- Half of a scissor hinge between two crossed tubes in a rotor pod: joins one tube to a bearing on the hinge's axis.
- Datum: pod centre. The hinge's axis is z; this tube runs along x.
- Tube: 16 mm outside, starts at x = 30. Two M2.5 bolts cross it along z at x = 37 and 48.
- Bearing: 686, 13 mm outside and 5 wide, from z = 4 to 9. Its stub comes from above, with an 8 mm shoulder.
- A motor mount turns overhead from z = 10.5.
- Load: a stalled servo puts 3 N m into the hinge, taken by two bearings 13 mm apart. That is 230 N here, sideways to the tube.
- Small swings all through flight, with vibration. 200 a year.

Only 10.5 mm lies between the pod's centre and the motor mount, so the strap ends at z = 10 and leaves 0.5 mm to turn in.

The eye is 22 mm across, with 4.5 mm of metal round the bearing. The seat is bored 0.01 mm under the bearing's size for a press fit. A lip with an 11.5 mm opening backs the outer ring and clears the stub's shoulder.

The arm is 14 mm wide, with a groove of 8 mm radius that sits on the tube and leaves 2 mm over its crest. The 230 N bends it most where the groove begins: 230 x 30 / 133 mm3 = 52 MPa. 7075-T6 keeps a wide margin there against fatigue.

The strap is milled from flat bar. Bearing seat, groove and both 2.6 mm bolt holes come from one set-up, so the hinge's axis stands square to the tube.

The model, in CadQuery:

```python
"""Eye strap. Holds the bearing for the other tube's stub."""

import math

import cadquery as cq

TUBE_D = 16
TIGHT = 0.01
PIN_HOLE = 2.6
TUBE_START = 30
STRAP_W, STRAP_START, STRAP_END, STRAP_IN, STRAP_OUT, STRAP_BOLTS = 14, 22, 54, 5, 10, (37, 48)
PIVOT_OD = 13
PIVOT_W = 5
PIVOT_Z = 4
EYE_D, EYE_LIP, EYE_SEAT = 22, 11.5, PIVOT_OD - TIGHT


def turned_part(*profile):
    """A solid of revolution about z, from (diameter, z) corners."""
    return (
        cq.Workplane("XZ")
        .polyline([(d / 2, z) for d, z in profile])
        .close()
        .revolve(360, (0, 0, 0), (0, 1, 0))
    )


def saddle():
    """The part of a strap that is bolted on the tube."""
    return cq.Workplane("XY", origin=((STRAP_START + STRAP_END) / 2, 0, STRAP_IN)).box(
        STRAP_END - STRAP_START, STRAP_W, STRAP_OUT - STRAP_IN, centered=(True, True, False)
    )


def strap_eye(d, end):
    """A round end of diameter d, blended into the strap's width."""
    height = STRAP_OUT - PIVOT_Z
    plane = cq.Workplane("XY", origin=(0, 0, PIVOT_Z))
    return (
        plane.circle(d / 2)
        .extrude(height)
        .union(plane.box(end, STRAP_W, height, centered=(False, True, False), combine=False))
        .edges("|Z")
        .edges("<X")
        .fillet(4)
    )


def tube_groove():
    """The tube's room under the strap, with a round run-out."""
    r = TUBE_D / 2
    c = r * math.sqrt(0.5)
    return (
        cq.Workplane("XY")
        .moveTo(TUBE_START - r, 0)
        .threePointArc((TUBE_START - c, c), (TUBE_START, r))  # the groove's run-out
        .lineTo(TUBE_START + STRAP_END, r)
        .lineTo(TUBE_START + STRAP_END, 0)
        .close()
        .revolve(360, (0, 0, 0), (1, 0, 0))
    )


bearing_seat = turned_part(
    (0, PIVOT_Z),
    (EYE_SEAT + 0.6, PIVOT_Z),
    (EYE_SEAT, PIVOT_Z + 0.3),
    (EYE_SEAT, PIVOT_Z + PIVOT_W),
    (EYE_LIP, PIVOT_Z + PIVOT_W),
    (EYE_LIP, STRAP_OUT),
    (0, STRAP_OUT),
)

strap = (
    strap_eye(EYE_D, STRAP_START)
    .union(saddle())
    .cut(tube_groove())
    .cut(bearing_seat)
    .faces(">Z")
    .workplane(origin=(0, 0, 0))
    .pushPoints([(x, 0) for x in STRAP_BOLTS])
    .hole(PIN_HOLE)
)

result = strap
```
